Upright moving plate of a tool carousel's slide. Datum: on its back face, midway between the left and right edges and midway between two guide blocks, 5 mm above the face's centre; x along the slide, y up.

- Blocks behind, 48 high, centred at y = ±54. Each has four M6 threads, 8 deep, on a 35 mm square.
- A 15 mm shelf butts against the front, its top at y = -78. Five M6 threads in its edge: y = -85.5; x = -72, -48, 0, 36, 72.
- A 12 mm gusset, 100 high, centred on x = 53, is let 2 mm into the front from y = -80 up. M6 threads at y = -45 and -10.
- A cylinder bracket pulls on the right edge at x = 85 with 804 N: two M6 screws at y = ±28, 10 mm in front of the back face.

A fixed lug passes 2 mm behind the back face, and the round rod joint screwed to it passes 1 mm behind. The spindle head needs everything left of x = -102. The shelf tips the plate with 40 N m. We build 300 a year.

Four neighbours meet on this plate, and nothing may stand out behind it. It is milled from 6061, 170 x 176 x 20 mm, and anodised. It reaches past the blocks' outer edges and stays 17 mm clear of the head's space.

The block screws enter from the front. The shelf and gusset screws enter from the back, where 7 mm counterbores sink their 6 mm heads, so the lug and the joint pass. Under the block screws' heads 13 mm remains, so a 20 mm screw enters the block by 7 of its 8 mm.

The gusset's groove is 12.2 wide and 2 deep. It locates the gusset sideways. Its ends run 3.5 mm past the gusset, so the cutter's round corners do not touch it.

The right edge has two M6 threads 16 deep. In a 20 mm plate they have 7 mm of metal on each side.

CAD program (CadQuery, mm):

```python
"""Carriage plate."""

import cadquery as cq

M6, CLEAR, CBORE, CBORE_DEEP = 6, 6.6, 11, 7
TAP_DEEP, TAP_DRILL, TAP_DRILL_DEEP = 16, 5, 20
SHELF_Z = 140
SHELF_T = 15
CARRIAGE_X = 24
CARRIAGE_W = 170
CARRIAGE_H = 176
CARRIAGE_T = 20
SHELF_SCREW_XS = (-48, -24, 24, 60, 96)  # from the carousel's axis, as are CARRIAGE_X and GUSSET_X
GUSSET_X = 77
GUSSET_T = 12
GUSSET_H = 100
GUSSET_LET, GUSSET_PLAY, GROOVE_R = 2, 0.2, 3.5  # the gusset is let into shelf and plate
GUSSET_BACK_SCREWS = (35, 70)
BRACKET_SCREW_PITCH = 56
SLIDE_Z = 218
RAIL_SPAN = 108
BLOCK_HOLES = 35
CARRIAGE_FOOT = SHELF_Z - SHELF_T - SLIDE_Z


def row(pitch, count=2):
    return [pitch * (k - (count - 1) / 2) for k in range(count)]


BLOCK_TAPS = [(x, y) for y in row(BLOCK_HOLES) for x in row(BLOCK_HOLES)]
CARRIAGE_BLOCK_HOLES = [(x, rail + y) for rail in row(RAIL_SPAN) for x, y in BLOCK_TAPS]
CARRIAGE_SHELF_HOLES = [(x - CARRIAGE_X, CARRIAGE_FOOT + SHELF_T / 2) for x in SHELF_SCREW_XS]
CARRIAGE_GUSSET_HOLES = [(GUSSET_X - CARRIAGE_X, SHELF_Z - GUSSET_LET + h - SLIDE_Z) for h in GUSSET_BACK_SCREWS]
CARRIAGE_EDGE_HOLES = [(y, 0) for y in row(BRACKET_SCREW_PITCH)]

TOP = cq.Workplane("XY", origin=(0, 0, CARRIAGE_T))
UNDERSIDE = cq.Workplane(cq.Plane(origin=(0, 0, 0), xDir=(1, 0, 0), normal=(0, 0, -1)))  # its y runs along -Y
EDGE = cq.Workplane("YZ", origin=(CARRIAGE_W / 2, 0, CARRIAGE_T / 2))


def carriage_groove():
    return (
        cq.Workplane("XY")
        .box(GUSSET_T + GUSSET_PLAY, GUSSET_H + 2 * GROOVE_R, GUSSET_LET, centered=(True, True, False))
        .edges("|Z")
        .fillet(GROOVE_R)
        .translate(
            (GUSSET_X - CARRIAGE_X, SHELF_Z - GUSSET_LET + GUSSET_H / 2 - SLIDE_Z, CARRIAGE_T - GUSSET_LET)
        )
    )


plate = (
    cq.Workplane("XY")
    .center(0, CARRIAGE_FOOT + CARRIAGE_H / 2)
    .rect(CARRIAGE_W, CARRIAGE_H)
    .extrude(CARRIAGE_T)
    .cut(carriage_groove())
)
plate = (
    plate.copyWorkplane(TOP)
    .pushPoints(CARRIAGE_BLOCK_HOLES)
    .cboreHole(CLEAR, CBORE, CBORE_DEEP)
)
plate = (
    plate.copyWorkplane(UNDERSIDE)
    .pushPoints([(x, -y) for x, y in CARRIAGE_SHELF_HOLES + CARRIAGE_GUSSET_HOLES])
    .cboreHole(CLEAR, CBORE, CBORE_DEEP)
)

# blind M6 holes in the edge
plate = (
    plate.copyWorkplane(EDGE)
    .pushPoints(CARRIAGE_EDGE_HOLES)
    .hole(M6, TAP_DEEP)
    .pushPoints(CARRIAGE_EDGE_HOLES)
    .hole(TAP_DRILL, TAP_DRILL_DEEP)
)

result = plate
```
